- Job: closes the front or the rear of the bay that holds a floor-levelling robot's two wheel drives. Part of a welded chassis.
- Datum: the bay's underside, the machine's mid-plane and the wall's front face.
- Above: the deck's underside, at 281 mm.
- Sides: two upright plates with inner faces 674 mm apart.
- Below: a removable cover, held by four M5 screws from underneath, at 60 and 290 mm either side of the mid-plane and 35 mm behind the front face.
- At the rear wall only, lift brackets are welded on behind. They need a foot 40 mm deep behind the wall's rear face, and bring in up to 7 kN horizontally, 240 mm above the datum.
- Wet slurry outside; the bay must stay tight.
- 400 a year.

The wall must fill a 674 × 281 mm opening, give the cover something to screw to, and offer the lift brackets a foot. One bend does the last two jobs: a 50 mm flange along the bottom, pointing rearwards.

Both walls can have the flange on the same side, so one piece serves front and rear. Behind the rear wall's 4 mm thickness the flange still runs 46 mm, enough for the 40 mm bracket feet. It also stiffens the lower edge against the lift's push.

I take 4 mm S235, cut by laser and bent to a 4 mm inside radius. It welds well to deck and side plates, and an M5 thread gets five turns in it. The four tapped holes sit 15 mm from the flange's edge. The upright itself has no openings, and unbroken seams close it against deck and side plates. At the front wall, though, the flange lies inside the bay and its four tapped holes open into it. Water can creep up their threads, so these four screws must go in with a soft thread sealant, renewed each time the cover has been off.

The part in CadQuery (millimetres):

```python
"""Bay wall. Front and rear wall of the bay for the wheel drives"""

import cadquery as cq

CHASSIS_T = 4
LUG = 8
BOX_X = 345
DECK_Z = 535
KEEL_Z = 250
UNDER_DECK = DECK_Z - CHASSIS_T
BAY_FLANGE = 50
PAN_HOLE = 35
PAN_SCREW_X = (-290, -60, 60, 290)
BAY_X = BOX_X - LUG

HEIGHT = UNDER_DECK - KEEL_Z

wall = (
    cq.Workplane("YZ")
    .polyline(
        [
            (0, HEIGHT),
            (0, 0),
            (BAY_FLANGE, 0),
            (BAY_FLANGE, CHASSIS_T),
            (CHASSIS_T, CHASSIS_T),
            (CHASSIS_T, HEIGHT),
        ]
    )
    .close()
    .extrude(BAY_X, both=True)
    .edges(cq.selectors.NearestToPointSelector((0, CHASSIS_T, CHASSIS_T)))
    .fillet(CHASSIS_T)
    .edges(cq.selectors.NearestToPointSelector((0, 0, 0)))
    .fillet(2 * CHASSIS_T)
)

wall = (
    wall.copyWorkplane(cq.Workplane("XY", origin=(0, 0, CHASSIS_T)))
    .pushPoints([(x, PAN_HOLE) for x in PAN_SCREW_X])
    .hole(5)  # M5
)

result = wall
```
